The two back rails of a folding deck chair need a tie near their front feet, to keep them parallel when the chair is dragged or sat on unevenly.

- The rails are 22 mm thick, with inner faces 496 mm apart. The tie crosses their flat rear edges at right angles.
- Each rail has two pilot holes in that edge, 2.5 mm across and 24 mm deep. They lie 259 mm either side of the chair's middle, and 9 mm either side of the tie's centre line.
- When folded, a 490 mm wide seat frame fills the space between the rails, and its cloth-covered front batten comes to rest on the tie.
- Folded, other parts stand 33 mm behind the rear edges; the tie should stay within 30 mm.
- Nothing may stick out past the rails' outer faces.
- Used outdoors in rain. 2,000 a year.

Because the seat frame takes all the room between the rails, the tie has to lie wholly on their rear edges. I make it a plain beech bar, 40 × 20 mm, sawn from planed stock to 540 mm so that it ends flush with the rails' outer faces. It stands 20 mm proud, inside the 30 mm allowed.

It is glued, and held by two 3.5 × 40 mm screws at each end. Half of each screw's length goes into the rail. The two screws stand 18 mm apart along the rail, so the joint resists racking as well as pull.

The holes are only 11 mm from the bar's ends, where beech splits easily. They are therefore drilled to a clearance size of 3.7 mm and countersunk to 7.2 mm, so that the thread does not wedge the grain. The long edges are rounded 4 mm, which suits varnish and the cloth round the batten.

CAD program (FreeCAD, mm):

```python
"""Foot stretcher."""

import FreeCAD as App
import Part
from FreeCAD import Vector

RAIL_T = 22
BAR_W, BAR_T = 40, 20
EDGE_R = 4
WIDTH, FRAME_GAP = 590, 3
PROP_SPAN = WIDTH - 2 * RAIL_T
BACK_SPAN = PROP_SPAN - 2 * (RAIL_T + FRAME_GAP)
STRETCHER_L = BACK_SPAN + 2 * RAIL_T
SCREW_HOLE = 3.7
SCREW_SINK = 7.2
SCREW_ROW = (-9, 9)
SCREW_PLACES = [(x, side * (BACK_SPAN + RAIL_T) / 2) for side in (-1, 1) for x in SCREW_ROW]


def planed_bar(length, width=BAR_W, thickness=BAR_T, radius=EDGE_R):
    bar = Part.makeBox(width, thickness, length, Vector(-width / 2, -thickness / 2, -length / 2))
    long_edges = [e for e in bar.Edges if abs(e.tangentAt(e.FirstParameter).z) > 0.99]
    return bar.makeFillet(radius, long_edges)


stretcher = planed_bar(STRETCHER_L)
for x, z in SCREW_PLACES:
    top = Vector(x, -BAR_T / 2, z)
    inward = Vector(0, 1, 0)
    hole = Part.makeCylinder(SCREW_HOLE / 2, BAR_T, top, inward)
    sink = Part.makeCone(SCREW_SINK / 2, SCREW_HOLE / 2, (SCREW_SINK - SCREW_HOLE) / 2, top, inward)
    stretcher = stretcher.cut(hole).cut(sink)

result = stretcher
Part.show(result)
```
